Below the floating hood of a robotic mower, a skirt closes the rear left corner behind the wheel. x runs forward from the drive axle, y left, z up from the ground under the dock, on whose plate the mower stands about 11 mm up (mm).

- Hood hem at z = 119. Its outline runs straight from (−250, 146) to (−211, 216), then curves through (−137, 251) toward (−60, 264). Above the hem the straight part leans in by 10 degrees and the curve by 5.
- Hood bosses for 4.2 mm thread-forming screws end at z = 168, at (−160, 213) and (−208, 168). The screws come from below.
- Wheel arch: radius 136 about x = 1, z = 120.
- The inner end may reach y = 145; keep 50 mm above the ground.
- Bumps of 100 N from outside must reach the hood without loading the screws.
- Stones, wet grass, sun.
- 20,000 a year.

A skirt that meets stones and kerbs should give and not crack, so it is moulded in PP, with a wall of about 3.5 mm. It has to be an impact copolymer with UV stabiliser, since plain PP turns brittle in the sun.

It hangs 54 mm below the hem, down to z = 65, which is about 54 mm above a lawn. At the hem it stands 2.5 mm proud of the hood, and at the foot it is tucked in by 7 mm, which keeps the foot off edges and gives the mould its draft. The front end leans to follow the wheel arch.

A bevelled lip, 4 mm high, stands round the outside of the hem with 0.15 mm of play. A bump at the hem, where the skirt stands out furthest, closes that play and goes straight into the hood, before the screws' posts can bend.

These posts are long, since the bosses end 49 mm above the hem. They are hollow tubes, 15.5 mm across at the top, open at the foot and closed by 3 mm under the boss. The screw and its driver go up inside. A rib ties each post to the wall.

A stone that strikes lower down tips the skirt about the hem: 100 N at the foot puts 100 × 54 / 49 = 110 N sideways on the posts' tops, and the screws should carry none of it. Close to one post, that post's rib takes nearly all of it. If the post ended 30 mm above the foot, the rib would hold it on a section only 20 mm high and 1.8 mm thick: 110 × 63 / 120 = 58 MPa, and PP yields at about 30. So each post runs down to the foot. Its rib holds it over a height of 50 mm, at 110 × 78 / 880 = 10 MPa, and the post itself bears 110 × 53 / 440 = 13 MPa where it leaves the rib. To keep the 110 N off the screw, the post's top has a rim, 1.5 mm high, round the end of the hood's boss, which is 7.8 mm across. The rim ends 0.5 mm below the boss's gusset. With 0.2 mm of play all round in the rim, and 0.4 mm round the screw in its hole of 5 mm, the boss takes the load before the screw does.

The model, in CadQuery:

```python
"""Left skirt."""

import math
import cadquery as cq

WALL = 3
DRAFT = 1.2
CLEAR = 5  # leaves the screws more play than the rims leave the bosses, so that no bump reaches the screws
HEM_REAR, SKIRT_H = 119, 54
FLANK = [(-270, 175), (-211, 216), (-137, 251), (-60, 264), (40, 269), (139, 269), (241, 252), (343, 203), (408, 138), (442, 70), (452, 0)]  # at the hem
TAIL = [(-186, 262), (-250, 146)]
SKIRT_LEDGE, SKIRT_TUCK, SKIRT_LIP = 2.5, 7, 4
SKIRT_BOSS_Z = 168  # the lower ends of the hood's bosses
POST_D, RIM_D, RIM_H = 15.5, 8.2, 1.5  # the posts' tops; inside and height of the rims on them, round the bosses' ends, which are 7.8 across
REAR_SKIRT_SCREWS = [(-160, 213), (-208, 168)]
FOOT = HEM_REAR - SKIRT_H


def tan(degrees):
    return math.tan(math.radians(degrees))


def both_sides(half):
    """A left half's points, followed by their mirror images."""
    return [*half, *((x, -y) for x, y in reversed(half) if y)]


def pins(places, d, tip, root, draft=0.6):
    """Upright bosses or core pins, d across at the tip and wider toward the root."""
    length = abs(tip - root)
    pin = cq.Solid.makeCone(d / 2, d / 2 + length * tan(draft), length, cq.Vector(0, 0, tip), cq.Vector(0, 0, root - tip))
    return cq.Workplane("XY").pushPoints(places).eachpoint(lambda at: pin.moved(at))


def rib(at, toward, tip, root, t=1.4):
    """An upright rib from a screw toward the wall, t thick at its tip."""
    foot = t / 2 + (tip - root) * tan(0.6)
    plane = cq.Plane(origin=(*at, 0), xDir=(-toward.y, toward.x, 0), normal=(toward.x, toward.y, 0))
    return cq.Workplane(plane).polyline([(-foot, root), (foot, root), (t / 2, tip), (-t / 2, tip)]).close().extrude(40)


def shifted(points, by):
    """Points of a curve, moved to its right-hand side."""
    curve = cq.Edge.makeSpline(points)
    last = len(points) - 1
    return [p + curve.tangentAt(k / last).cross(cq.Vector(0, 0, 1)) * by for k, p in enumerate(points)]


def resampled(points, count):
    curve = cq.Edge.makeSpline([cq.Vector(x, y, 0) for x, y in points])
    return [curve.positionAt(k / (count - 1)) for k in range(count)]


def curved(points):
    """A smooth curve through points in space, closed by a straight line."""
    return cq.Wire.assembleEdges([
        cq.Edge.makeSpline(points, parameters=list(range(len(points)))),
        cq.Edge.makeLine(points[-1], points[0]),
    ])


def plan_body(z0, z1, insets):
    """The mower's outline between two heights, with the insets of its flanks and of its tail at both."""
    flank = resampled(both_sides(FLANK), 41)
    sides = cq.Solid.makeLoft(
        [curved([p + cq.Vector(0, 0, z) for p in shifted(flank, inset)]) for z, inset in zip((z0, z1), insets)], True
    )
    (x1, y1), (x0, y0) = TAIL
    along = cq.Plane(origin=(x0, y0, 0), xDir=(y0 - y1, x1 - x0, 0), normal=(x1 - x0, y1 - y0, 0))
    tail = (
        cq.Workplane(along)
        .polyline([(-insets[0], z0 - 1), (-insets[1], z1 + 1), (-400, z1 + 1), (-400, z0 - 1)])
        .close()
        .extrude(400, both=True)
    )
    return cq.Workplane(obj=sides).intersect(tail)


def skirt_body(inset, past=0):
    """The skirt's solid form under the hem: it stands proud of the hood and is tucked in below."""
    heights = (FOOT - past, HEM_REAR + past)
    insets = [inset - SKIRT_LEDGE + (HEM_REAR - z) / SKIRT_H * (SKIRT_TUCK + SKIRT_LEDGE) for z in heights]
    return plan_body(*heights, insets)


def skirt_end():
    """All of the plan on which the skirt lies, on its side of the wheel arch, with which its end leans."""
    low, high = FOOT - 8, HEM_REAR + 8
    behind_arch = (
        cq.Workplane("XZ")
        .polyline([(-136, high), (-134.5, HEM_REAR - 14), (-124, low), (-400, low), (-400, high)])
        .close()
        .extrude(400, both=True)
    )
    beside_tail = cq.Workplane("YZ").polyline([(154, low), (350, low), (350, high), (150, high)]).close().extrude(450, both=True)
    return behind_arch.intersect(beside_tail)


def skirt_lip():
    """The bevelled lip that stands round the hood's hem, so that a bump at the hem goes straight into the hood and not through the screws' bosses."""
    low, top = HEM_REAR - 1, HEM_REAR + SKIRT_LIP
    lip = plan_body(HEM_REAR, top, (-SKIRT_LEDGE, -1.3)).cut(plan_body(low, top + 1, (-0.15, -0.25)))
    end = (
        cq.Workplane("YZ")
        .polyline([(151, low), (351, low), (351, top + 1), (151 + (top + 1 - low) * tan(DRAFT), top + 1)])
        .close()
        .extrude(300, both=True)
    )
    return lip.intersect(end)


def skirt(screws):
    wall = skirt_body(0).cut(skirt_body(WALL + 0.6, 1)).union(skirt_lip()).intersect(skirt_end())
    body, inside = wall, skirt_body(1.5, 1)
    for at in screws:
        point = cq.Vector(*at, HEM_REAR - 10)
        vertex = cq.Vertex.makeVertex(*point.toTuple())
        nearest = min(wall.faces().vals(), key=lambda face: face.distance(vertex))
        toward = nearest.normalAt(point) * -1
        body = body.union(rib(at, toward, HEM_REAR - 4, FOOT, 1.6).intersect(inside))
    screw_holes = cq.Workplane("XY", origin=(0, 0, SKIRT_BOSS_Z - WALL - 1)).pushPoints(screws).circle(CLEAR / 2).extrude(WALL + 2)
    return (
        body.union(pins(screws, POST_D, SKIRT_BOSS_Z + RIM_H, FOOT, 1))
        .cut(pins(screws, 9, SKIRT_BOSS_Z - WALL, FOOT - 1, 1))
        .cut(pins(screws, RIM_D, SKIRT_BOSS_Z, SKIRT_BOSS_Z + RIM_H + 1))
        .cut(screw_holes)
    )


result = skirt(REAR_SKIRT_SCREWS)
```
